Inside a small servo, this gear makes the step before the output wheel. Take z = 0 at its lower end.
- Axle: a fixed 1.5 mm steel pin, greased.
- Input: an 8-tooth nylon pinion, module 0.5, shift +0.25, 9 mm to one side, z 5.1 to 8.9; reduction 3.5:1.
- Output: a 26-tooth nylon wheel, module 0.6, shift +0.045, 11 mm to the other side, z 0 to 5.1; reduction 2.6:1. Teeth are 25°.
- Above the output wheel its shaft continues as a 6.7 mm collar.
- Another gear turns below z -0.1. The cover has a 4 mm boss round the pin down to z 7.7, and ribs down to z 9.3.
- Stall: 0.30 N m, with 43 N on the input teeth and, after friction, 90 N on the output teeth.
- Damp air makes nylon swell; the mesh must not bind.
- 100,000 needed yearly.

With 90 N on the small teeth, unfilled plastic is too weak, so this is PA6 with 30% glass, injection moulded. The ratios give a 10-tooth pinion below and a 28-tooth wheel above.

The wheel is 14.7 mm across its tips, which passes the output's collar by at least 0.2 mm. Its face is 3.5 mm, and it starts 0.3 mm above the output wheel. The wheel's teeth are thinned by 0.07 mm, to leave room for swelling.

A dish 1.3 mm deep in the top lets the cover's boss reach in, with 0.1 mm of end play, and thins the web. The 1.53 mm bore still runs for 7.2 mm. Both tooth forces push the same way, so the pin bears 133 N / (1.5 x 7.2 mm) = 12 MPa at stall.

The plastic enters all round the bore at the pinion's end, so no tooth has a weld line. A well 0.4 mm deep keeps the gate's scar off the running face.

The model, in FreeCAD:

```python
"""Gear 3."""

import FreeCAD as App
import Part
from FreeCAD import Vector
from math import acos, cos, pi, radians, sin, tan

INSIDE_R = 0.35
WHEEL_3 = (0.5, 28, -0.25)
PINION_3 = (0.6, 10, 0.3)
PRESSURE_ANGLE = 25
ADDENDUM = 0.95
DEDENDUM = 1.15
ROOT_RISE = 0.38
PINION_BACKLASH = 0.01
NYLON_BACKLASH = 0.07
END_PLAY = 0.1
GEAR_1_TOP = 25.9
GEAR_3_Z, FACE_3, GEARS_TOP = GEAR_1_TOP + END_PLAY, 3.5, 34.9
RIM_3 = 4.6
DISH_3 = 1.3
GATE_WELL = 2.4
GATE_WELL_DEPTH = 0.4
PIN_D = 1.5
RUNNING_FIT = 0.03
GEAR_BORE = PIN_D + RUNNING_FIT


def polar(r, angle):
    return Vector(r * cos(angle), r * sin(angle), 0)


def teeth(gear, backlash, z, turned=False, dedendum=DEDENDUM):
    """Involute spur teeth at height z, with a tooth on +x, or a gap there if turned."""
    module, count, shift = gear
    alpha, pitch_r = radians(PRESSURE_ANGLE), module * count / 2
    base_r, tip_r, root_r = pitch_r * cos(alpha), pitch_r + module * (ADDENDUM + shift), pitch_r - module * (dedendum - shift)
    at_base = (pi / 2 + 2 * shift * tan(alpha) - backlash / module) / count + tan(alpha) - alpha
    start_r = max(base_r, root_r + ROOT_RISE * module)
    radii = [start_r + (tip_r - start_r) * share for share in (0, 0.15, 0.4, 0.7, 1)]
    flank = [(r, at_base - tan(acos(base_r / r)) + acos(base_r / r)) for r in radii]
    step, foot, tip = 2 * pi / count, flank[0][1], flank[-1][1]
    edges = []
    for k in range(count):
        mid = (k + turned / 2) * step
        rising, falling = Part.BSplineCurve(), Part.BSplineCurve()
        rising.interpolate([polar(r, mid - a) for r, a in flank])
        falling.interpolate([polar(r, mid + a) for r, a in reversed(flank)])
        edges += [
            rising.toShape(),
            Part.Arc(polar(tip_r, mid - tip), polar(tip_r, mid), polar(tip_r, mid + tip)).toShape(),
            falling.toShape(),
            Part.Arc(polar(start_r, mid + foot), polar(root_r, mid + step / 2), polar(start_r, mid + step - foot)).toShape(),
        ]
    return Part.Face(Part.Wire(edges)).translated(Vector(0, 0, z))


def dish(rim_r, mouth, floor, corner=INSIDE_R):
    """What is cored out of a wheel inside its rim."""
    core = Part.makeCone(rim_r - 0.08, rim_r, mouth - floor, Vector(0, 0, floor))
    return core.makeFillet(corner, [e for e in core.Edges if e.BoundBox.ZMax < floor + 0.01])


top = GEARS_TOP - GEAR_3_Z
pinion = teeth(PINION_3, PINION_BACKLASH, 0, turned=True).extrude(Vector(0, 0, top - FACE_3))
wheel = teeth(WHEEL_3, NYLON_BACKLASH, top - FACE_3).extrude(Vector(0, 0, FACE_3))
gear = pinion.fuse(wheel)
gear = gear.cut(dish(RIM_3, top, top - DISH_3))
gear = gear.cut(Part.makeCylinder(GEAR_BORE / 2, top))
gear = gear.cut(Part.makeCone(GATE_WELL / 2, GATE_WELL / 2 - GATE_WELL_DEPTH * tan(radians(5)), GATE_WELL_DEPTH))

result = gear
Part.show(result)
```
